600 a year of this shaft are needed, for a 1.5 kW traction motor that drives through a floating toothed sleeve. Zero is the front face of the front bearing; positive runs toward the tail.

- Bearings: 6204 from 0 to 14 mm, 6203 from 103 to 115 mm.
- Rotor: 24 mm bore, from 32 to 82 mm, pressed on from the tail.
- Coupling sleeve: starts at −8 mm; 18 internal teeth, module 0.8, from −15 to −68 mm. An O-ring at −11 mm seals on about 17 mm diameter.
- The driven shaft's end stands at −51.5 mm.
- The sleeve has to float, with up to 0.15 mm of offset.
- Tail: a magnet holder with a 6 mm stem, 8 mm long, is glued in on the axis.
- Torque 5.7 N m, peak 11.4; 2,500 rpm, both ways.

The rotor comes on from the tail, so everything behind it must be thinner than 24 mm: 22 mm, then 17 mm for the rear bearing. The rotor stops against a 28 mm collar, whose other end is the front bearing's shoulder. One thick piece thus places both. The rotor's seat is 24.04 mm, a press fit that needs no key.

In front of the bearing a 16.9 mm land carries the O-ring. The coupling teeth are 16 mm across and 8 mm long, and end at −31.5 mm, 20 mm short of the driven shaft. Behind them a 12 mm neck lets the hob run out. It is the weakest section: 11.4 N m give 34 MPa in torsion, which plain C45 bears easily.

Only the teeth rub under load, so they alone are induction hardened. The shaft is turned from both ends, and the bearing seats, 0.01 mm over size, are ground in one holding to run true.

The tail has a 6.1 mm hole, 9 mm deep, which leaves room for glue.

CAD program (CadQuery, mm):

```python
"""Rotor shaft, along z. The brief's zero lies at z = -50, and z grows toward the coupling: a place p in the brief is at z = -50 - p."""

import math
import cadquery as cq

BEARING = {6002: (15, 32, 9), 6003: (17, 35, 10), 6203: (17, 40, 12), 6204: (20, 47, 14)}
PRESSURE_ANGLE = 20
TIGHT = 0.01  # a bearing ring that turns under a load that stands still sits so much tight on a shaft: k5


def polar(radius, angle):
    return (radius * math.cos(math.radians(angle)), radius * math.sin(math.radians(angle)))


INPUT_D = BEARING[6003][0]
COUPLING_MODULE = 0.8
COUPLING_TEETH = 18
COUPLING_BACKLASH = 0.05
COUPLING_FACE = 8
COUPLING_OD, COUPLING_LAND, NECK_D, NECK_L = COUPLING_MODULE * (COUPLING_TEETH + 2), INPUT_D - 0.1, 12, 9  # the hob runs out in the neck
SLEEVE_MOUTH = 7
SLEEVE_FROM = -42
SLEEVE_FLOAT = 0.5
ROTOR_STEP = SLEEVE_FROM + SLEEVE_MOUTH - SLEEVE_FLOAT
ROTOR_TIP = ROTOR_STEP + NECK_L + COUPLING_FACE
STATOR_FROM = -132
STATOR_TO = -82
ROTOR_BORE = 24
ROTOR_SEAT = 24.04
FRONT_D, _, FRONT_W = BEARING[6204]
BACK_D, _, BACK_W = BEARING[6203]
FRONT_SEAT = -50
BACK_SEAT = -153
MAGNET_D = 6
SHAFT_TAIL, HOLDER_BORE, HOLDER_STEM = BACK_SEAT - BACK_W - 0.5, MAGNET_D + 0.1, 8
ROTOR_SHOULDER = SLEEVE_FROM - 1.5
ROTOR_SHAFT_SECTION = [
    (0, SHAFT_TAIL + HOLDER_STEM + 1), (HOLDER_BORE, SHAFT_TAIL + HOLDER_STEM + 1), (HOLDER_BORE, SHAFT_TAIL),
    (BACK_D + TIGHT, SHAFT_TAIL, 0.5), (BACK_D + TIGHT, BACK_SEAT), (BACK_D + 5, BACK_SEAT, 0.3),
    (BACK_D + 5, STATOR_FROM - 1), (ROTOR_SEAT, STATOR_FROM - 1, 0.5), (ROTOR_SEAT, STATOR_TO), (ROTOR_BORE + 4, STATOR_TO, 0.3),
    (ROTOR_BORE + 4, FRONT_SEAT - FRONT_W, 1), (FRONT_D + TIGHT, FRONT_SEAT - FRONT_W), (FRONT_D + TIGHT, ROTOR_SHOULDER, 0.5),
    (COUPLING_LAND, ROTOR_SHOULDER), (COUPLING_LAND, ROTOR_STEP - 1.5), (COUPLING_OD, ROTOR_STEP), (COUPLING_OD, ROTOR_TIP, 1), (0, ROTOR_TIP)]


def outline(section):
    """A half section with its corners broken, as points (radius, z)."""
    points = []
    for before, corner, after in zip(section[-1:] + section[:-1], section, section[1:] + section[:1]):
        here = cq.Vector(corner[0] / 2, corner[1])
        if len(corner) == 2:
            points.append((here.x, here.y))
            continue
        for p in (before, after):
            cut = here + (cq.Vector(p[0] / 2, p[1]) - here).normalized() * corner[2]
            points.append((cut.x, cut.y))
    return points


def flank(module, teeth, thinning, low, high):
    """Points (radius, angle from the tooth's middle) of an involute flank."""
    alpha = math.radians(PRESSURE_ANGLE)
    pitch_r = module * teeth / 2
    base_r = pitch_r * math.cos(alpha)
    half = (module * math.pi / 2 - thinning) / (2 * pitch_r) + math.tan(alpha) - alpha
    start = max(low, base_r)
    radii = [start + (high - start) * (k / 4) ** 1.5 for k in range(5)]
    return [(r, math.degrees(half - math.tan(math.acos(base_r / r)) + math.acos(base_r / r))) for r in radii]


def tooth_gaps(module, teeth, z0, z1, backlash=0):
    """What the hob takes away between z0 and z1. Involute teeth, the first one on +x."""
    root = module * (teeth / 2 - 1.25)
    tip = module * (teeth / 2 + 1) + 0.2
    side, step = flank(module, teeth, backlash, root, tip), 360 / teeth
    foot = side[0][1]
    gaps = (
        cq.Workplane("XY", origin=(0, 0, z0))
        .circle(module * (teeth / 2 + 3))
        .moveTo(*polar(root, -foot))
    )
    for k in range(teeth):
        rising = [polar(r, k * step - a) for r, a in side]
        falling = [polar(r, k * step + a) for r, a in reversed(side)]
        gaps = (
            gaps.lineTo(*rising[0])
            .spline(rising[1:], includeCurrent=True)
            .threePointArc(polar(tip, k * step), falling[0])
            .spline(falling[1:], includeCurrent=True)
            .lineTo(*polar(root, k * step + foot))
            .threePointArc(polar(root, (k + 0.5) * step), polar(root, (k + 1) * step - foot))
        )
    return gaps.close().extrude(z1 - z0)


shaft = cq.Workplane("XZ").polyline(outline(ROTOR_SHAFT_SECTION)).close().revolve(360, (0, 0, 0), (0, 1, 0))

neck = (
    cq.Workplane("XY", origin=(0, 0, ROTOR_STEP))
    .circle(INPUT_D / 2)
    .circle(NECK_D / 2)
    .extrude(NECK_L)
)

result = shaft.cut(neck).cut(
    tooth_gaps(COUPLING_MODULE, COUPLING_TEETH, ROTOR_TIP - COUPLING_FACE, ROTOR_TIP, backlash=COUPLING_BACKLASH)
)
```
